This is the central structure of a 110 g toy quadcopter. Datum: centre axis, nose toward +y, z up from the ground.

- Four booms, 4 mm square, lie on the diagonals with axes at z 42.5 and inner ends 19.8 mm from the centre.
- A battery cradle clamps them from below. Its plate top is at z 40.5, with holes for 1.7 × 6 mm screws at (±19, ±12.5) and 1.9 mm locating holes at (22.5, 7) and (−22.5, −7).
- A 35 mm square, 1 mm board has its underside at z 51.5 and 3.2 mm holes on the axes at radius 14.7. Soft rings, 1.2 mm when fitted, lie on both sides. Four 1.4 × 4 mm screws with washers hold it from above.
- A foam hull, whose bay is 59.6 mm wide and leaves 35.6 mm from the centre on the diagonals, rests at z 52.9 on ledges that reach in to x ±25.1. Its 3.8 mm bosses end at z 57.4 on the axes at radius 22.5, and take 1.7 × 6 mm screws from below.
- Motor leads rise through the middle. Two 1.5 mm supply leads at x ±4.8 get tugged. The nose light, 3.8 mm across, goes down through the frame at (5.8, 20.5) on its two leads.
- Landing: 14 N down, shared by the booms.
- 50,000 a year.

Everything mates from above or below, so the frame is an ABS moulding that opens straight along z, without slides.

A 1.4 mm deck lies on the booms. Its 7 mm rim seats the hull at z 52.9 and stiffens the deck from boom to boom. Below, each channel is 4.1 mm wide, with ribs 3.9 mm apart that grip the boom during assembly. The channels are 3 mm deep, so the booms stand 1 mm proud and the cradle presses on them. The screw bosses stop 0.15 mm short of the cradle, and closing that gap makes the squeeze. Each boss blends into its channel's wall, because the landing pulls on it.

The hull's posts are hollow, 6.2 mm outside and 4.2 mm inside at the deck, with a 1.2 mm web under each screw head. Smaller posts have a shoulder and spigot for the board's rings. A 25 mm window passes the motor leads, and jaws 1.3 mm apart pinch the supply leads.

The model, in build123d:

```python
"""Centre frame."""

import math
from build123d import *

DRAFT = 1
SEAT_GAP, CRUSH, CRUSH_R = 0.05, 0.05, 0.4  # a moulded seat stands off its part, and grips it by round ribs that crush
LEAD_IN, ROOT_R = 0.3, 0.25
HALF_PITCH = 81.5
CORNERS = [(-1, 1), (1, 1), (1, -1), (-1, -1)]  # front left, front right, rear right, rear left
ARM_REACH = HALF_PITCH * math.sqrt(2)
BAY_Z = 58
FRAME_PILOT = 1.3
FRAME_CLEAR = 1.9
SMALL_PILOT = 1.1
BOOM, BOOM_Z = 4, 42.5
BOOM_L = 70
BOOM_START = 25.5  # from the rotor shaft
BOOM_END_R = ARM_REACH - BOOM_START - BOOM_L
WALL = 1.1
SOCKET = BOOM + 2 * WALL
WIRE_WAY = 3.2
FRAME_Z, FRAME_HALF, FRAME_CORNER_R = BOOM_Z + BOOM / 2, 26.5, 34
DECK_T, FRAME_RIM_H = 1.4, 7
FRAME_TOP = FRAME_Z + DECK_T
CHANNEL_H, CHANNEL_RIBS, FRAME_WINDOW = 3, (22, 31), 25  # ribs at these radii hold each arm until the cradle clamps it
LEAD_SLOT, LIGHT_HOLE, LIGHT_HOLE_Y = (3.4, 10), (4.4, 5), 20.5
GRIP_Y, GRIP_L, GRIP_GAP = -22, 3, 1.3  # jaws that pinch the supply leads
POST_R, POST_D, POST_CORE_D, POST_SEAT_Z, POST_CORE_Z = 22.5, 6.2, 4.2, BAY_Z - 0.6, BAY_Z - 1.8
CLAMP_X, CLAMP_Y, BOSS_BLEND = 19, 12.5, 1  # each clamp screw's boss runs into the wall of its boom's channel
CLAMP_SCREWS = [(x * CLAMP_X, y * CLAMP_Y) for x, y in CORNERS]
DOWELS, DOWEL_D = [(22.5, 7), (-22.5, -7)], 1.8
BOSS_D, CLAMP_GAP = 3.8, 0.15  # the screws draw this gap shut, and so squeeze the booms
BOARD_T = 1
BOARD_Z = 51.5
BOARD_TOP = BOARD_Z + BOARD_T
BOARD_HOLE_R = 14.7
BOARD_POST_D = 4.8
SPIGOT_D = 2.9
PAD_FITTED = 1.2
SHOULDER_Z, SPIGOT_TOP = BOARD_Z - PAD_FITTED, BOARD_TOP + PAD_FITTED
LIGHT_HEADER = (5.8, 14.3)
SUPPLY_PADS = [(4.8, -14.7), (-4.8, -14.7)]
BELLY_T = 1
CRADLE_TOP = BOOM_Z - BOOM / 2
CRADLE_Z = CRADLE_TOP - BELLY_T


def level(z):
    return Plane.XY.offset(z)


def taper(height, angle=DRAFT):
    return height * math.tan(math.radians(angle))


def polar(r, angle, z=0):
    return Vector(r * math.cos(math.radians(angle)), r * math.sin(math.radians(angle)), z)


def peg(d, z0, z1, draft=DRAFT, tip=0.0):
    """A round post of diameter d at z0 that narrows toward z1, where it may have a chamfered tip."""
    with BuildPart() as part:
        with BuildSketch(Plane.XZ) as section:
            Polygon((0, z0), (d / 2, z0), (d / 2 - taper(abs(z1 - z0), draft), z1), (0, z1), align=None)
            if tip:
                chamfer(corner_near(section, d / 2, z1), tip)
        revolve(axis=Axis.Z)
    return part.part


def corner_near(sketch, x, y):
    return sketch.vertices().sort_by_distance((x, y, 0))[0]


def frame_outline(inset=0.0):
    side, across = 2 * (FRAME_HALF - inset), 2 * (FRAME_CORNER_R - inset)
    with BuildSketch() as outline:
        Rectangle(side, side)
        Rectangle(across, across, rotation=45, mode=Mode.INTERSECT)
        fillet(outline.vertices(), 2.5 - inset)
    return outline.sketch


def clamp_bosses():
    """Bosses for the clamp screws, each blended into the wall of its boom's channel."""
    centre = Vector(CLAMP_X, CLAMP_Y)
    wall = Vector(1, 1) * (CLAMP_X + CLAMP_Y) / 2 + polar(SOCKET / 2, -45)
    tip = peg(BOSS_D - 2 * taper(CHANNEL_H), FRAME_Z - CHANNEL_H, CRADLE_TOP + CLAMP_GAP)
    with BuildPart() as bosses:
        with BuildSketch(level(FRAME_Z)) as plan:
            with Locations(Location(centre, 135)):
                Circle(BOSS_D / 2)
            with Locations(wall):
                Rectangle(BOSS_D + 3 * BOSS_BLEND, WALL / 2, rotation=45, align=(Align.CENTER, Align.MIN))
            fillet(plan.vertices().sort_by_distance(wall)[:2], BOSS_BLEND)
        extrude(amount=-CHANNEL_H, taper=DRAFT)
        with Locations(centre):
            add(tip)
        mirror(about=Plane.XZ)
        mirror(about=Plane.YZ)
    return bosses.part


# Centre frame: four boom channels below, posts for board and hull above
post = peg(POST_D, FRAME_TOP, BAY_Z, 0.5, LEAD_IN)
post_rooms = [peg(POST_CORE_D, FRAME_Z, POST_CORE_Z, 0.5), peg(FRAME_CLEAR, POST_SEAT_Z, POST_CORE_Z, 0), peg(BOSS_D + 0.1, BAY_Z, POST_SEAT_Z, 10)]
board_post = [peg(BOARD_POST_D, FRAME_TOP, SHOULDER_Z), peg(SPIGOT_D, SHOULDER_Z, SPIGOT_TOP, 0.5, 0.15)]
board_post_rooms = [peg(BOARD_POST_D - 2 * WALL, FRAME_Z, SHOULDER_Z - DECK_T), peg(SMALL_PILOT + 0.05, SPIGOT_TOP, SHOULDER_Z - DECK_T, 0.6)]
bosses, rib = clamp_bosses(), peg(2 * CRUSH_R, FRAME_Z, FRAME_Z - CHANNEL_H + LEAD_IN, 0, LEAD_IN)
dowel, outline = peg(DOWEL_D, FRAME_Z, CRADLE_Z, tip=LEAD_IN), frame_outline()
channel_r = BOOM_END_R - SEAT_GAP
channel_l, channel_w = FRAME_CORNER_R - 0.5 - channel_r, BOOM + 2 * SEAT_GAP
with BuildPart() as channel:
    with BuildSketch(level(FRAME_Z)):
        with Locations((channel_r - WALL, 0)):
            Rectangle(channel_l + WALL, SOCKET, align=(Align.MIN, Align.CENTER))
            Rectangle(WALL, WIRE_WAY, align=(Align.MIN, Align.CENTER), mode=Mode.SUBTRACT)
        with Locations((channel_r, 0)):
            Rectangle(channel_l, channel_w, align=(Align.MIN, Align.CENTER), mode=Mode.SUBTRACT)
    extrude(amount=-CHANNEL_H)
    lips = channel.edges().filter_by(Axis.X).group_by(Axis.Z)[0]
    chamfer([e for e in lips if abs(abs(e.center().Y) - channel_w / 2) < 0.01], LEAD_IN)
    with Locations(*[(r, 0) for r in CHANNEL_RIBS]), GridLocations(0, BOOM + 2 * (CRUSH_R - CRUSH), 1, 2):
        add(rib)
inside = frame_outline(DECK_T)
with BuildPart() as rim:
    with BuildSketch(level(FRAME_TOP)):
        add(outline)
    extrude(amount=FRAME_RIM_H, taper=DRAFT)
    with BuildSketch(level(FRAME_TOP)):
        add(inside)
    extrude(amount=FRAME_RIM_H, taper=-DRAFT, mode=Mode.SUBTRACT)
with BuildPart() as frame:
    with BuildSketch(level(FRAME_Z)):
        add(outline)
        RectangleRounded(FRAME_WINDOW, FRAME_WINDOW, 1, mode=Mode.SUBTRACT)
        with Locations(*[(x, y + 2) for x, y in SUPPLY_PADS]):
            RectangleRounded(*LEAD_SLOT, 1, mode=Mode.SUBTRACT)
        with Locations((LIGHT_HEADER[0], LIGHT_HOLE_Y)):
            RectangleRounded(*LIGHT_HOLE, 1, mode=Mode.SUBTRACT)
        with PolarLocations(BOARD_HOLE_R, 4):
            Circle(BOARD_POST_D / 2 + 2 * ROOT_R)
    extrude(amount=DECK_T)
    # Rim that seats the hull, and carries a landing from boom to boom
    add(rim.part)
    # Jaws that take a pull on the supply leads off their solder
    with BuildSketch(level(FRAME_Z)):
        with Locations(*[(x, GRIP_Y) for x, _ in SUPPLY_PADS]):
            with GridLocations(GRIP_GAP + WALL, 0, 2, 1):
                RectangleRounded(WALL, GRIP_L, 0.5)
    extrude(amount=-CHANNEL_H)
    with PolarLocations(0, 4, 45):
        add(channel.part)
    with PolarLocations(POST_R, 4):
        add(post)
        add(post_rooms, mode=Mode.SUBTRACT)
    with PolarLocations(BOARD_HOLE_R, 4):
        add(board_post)
        add(board_post_rooms, mode=Mode.SUBTRACT)
    add(bosses)
    with Locations(*CLAMP_SCREWS):
        Hole(FRAME_PILOT / 2)
    with Locations(*DOWELS):
        add(dowel)
    rounds = frame.edges().filter_by(GeomType.CIRCLE).filter_by_position(Axis.Z, FRAME_Z - 0.01, FRAME_TOP + 0.01)
    roots = [e for e in rounds if e.is_closed and round(2 * e.radius, 2) in (POST_D, BOARD_POST_D, DOWEL_D)]
    fillet(roots + [e for e in rounds if round(2 * e.radius, 2) == BOSS_D], ROOT_R)

result = frame.part
```
